One small visible piece is still open: the front of the robot's neck ends in bare studs, and marketing wants a smooth white surface that swells gently toward the head. It is 50,000 a year.

The studs are 4.84 mm in diameter and 1.7 mm high. They stand four along the neck and two across at 8 mm pitch, so their centres lie at ±4 and ±12 along it and ±4 across, measured from the middle. The plate under them is 31.8 by 15.8 mm.

Nothing hangs on the piece. It moves with the neck, gets touched often and must stay on when the toy falls.

The piece covers the plate exactly, 31.8 by 15.8 mm, and has no studs on top. Its height grows from 3.2 mm at the low end to 5.4 mm at the head. A 200 mm radius joins the two; it bulges a little and comes in almost level at the top, so the neck looks swollen and not wedge-shaped.

The pocket in the underside is 2 mm deep at the low end, just clear of the 1.7 mm studs. Walls of 1.5 mm and three tubes grip all eight. A flat floor at that depth leaves 1.4 mm of skin over the pocket's low end and 3.4 mm over its head end. That is too uneven: the thick end takes about six times as long to cool, and can sink in the very surface that marketing wants smooth. So the floor follows the curve 1.4 mm below it; the pocket deepens from 2 mm to 4 mm toward the head, and the three tubes run up to its floor. Where their 1 mm walls meet the skin, the plastic is 1.6 mm thick and takes about 30% longer to cool than the skin beside it. The core is less simple than with a flat floor, but the piece also takes about a quarter less plastic.

It is injection moulded in ABS, which takes a clean white, with the parting line hidden at the underside.

CAD program (OpenSCAD, mm):

```openscad
// Neck cover. A curved 2 x 4 slope that rises toward +x.

$fn = 96;

PITCH = 8;
PLAY = 0.2;  // between neighbouring pieces
DRAFT = 1;
STUD = 4.8;
STUD_H = 1.7;
PLATE_H = 3.2;
BRICK_WALL = 1.5;
BRICK_TUBE = 6.8;
SKIN = 1.4;  // between the curve and the pocket's floor
HIGH_END = 5.4;
CURVE_R = 200;
eps = 0.01;

length = 4 * PITCH - PLAY;

function grid(length, width) = [
    for (i = [0 : length - 1], k = [0 : width - 1])
        [(i - (length - 1) / 2) * PITCH, (k - (width - 1) / 2) * PITCH]
];

// Points of the shorter arc from a to b, bulging to the left of the way from b to a's right-hand side.
function arc(a, b, r, steps = 48) =
    let (
        chord = norm(b - a),
        along = (b - a) / chord,
        centre = (a + b) / 2 + sqrt(r * r - chord * chord / 4) * [along.y, -along.x],
        from = atan2(a.y - centre.y, a.x - centre.x),
        to = atan2(b.y - centre.y, b.x - centre.x)
    )
    [for (i = [0 : steps]) centre + r * [cos(from + (to - from) * i / steps), sin(from + (to - from) * i / steps)]];

// A rectangle raised from z = 0 with its walls leaning in.
module drafted(size, height, angle = DRAFT) {
    lean = 2 * height * tan(angle);
    linear_extrude(height, scale = [(size.x - lean) / size.x, (size.y - lean) / size.y])
        square(size, center = true);
}

// The underside of a brick: straight where it grips the studs, drafted above, with tubes between the studs.
module hollow(length, width, depth) {
    inside = [length * PITCH - PLAY - 2 * BRICK_WALL, width * PITCH - PLAY - 2 * BRICK_WALL];
    bore = STUD / 2;
    lean = (depth - 2) * tan(0.7);
    difference() {
        hull() {
            translate([0, 0, -eps])
                linear_extrude(2 + eps)
                    square(inside, center = true);
            translate([0, 0, 2])
                drafted(inside, depth - 2, 0.7);
        }
        for (p = grid(length - 1, width - 1))
            translate(p)
                rotate_extrude()
                    polygon([
                        [bore, -1], [BRICK_TUBE / 2, -1], [BRICK_TUBE / 2, 2],
                        [BRICK_TUBE / 2 + lean, depth], [bore - lean, depth], [bore, 2]
                    ]);
    }
    // the tubes are hollowed where they meet the studs
    for (p = grid(length, width))
        translate([p.x, p.y, -eps])
            cylinder(r = STUD / 2 - 0.01, h = STUD_H + 0.1 + eps);
}

module slope() {
    rotate([90, 0, 0])
        linear_extrude(2 * PITCH, center = true)
            polygon(concat(
                [[length / 2, 0], [-length / 2, 0]],
                arc([-length / 2, PLATE_H], [length / 2, HIGH_END], CURVE_R)
            ));
}

difference() {
    intersection() {
        slope();
        drafted([length, 2 * PITCH - PLAY], PITCH);
    }
    // its floor follows the curve, so that the skin cools evenly
    intersection() {
        hollow(4, 2, HIGH_END);
        translate([0, 0, -SKIN])
            slope();
    }
}
```
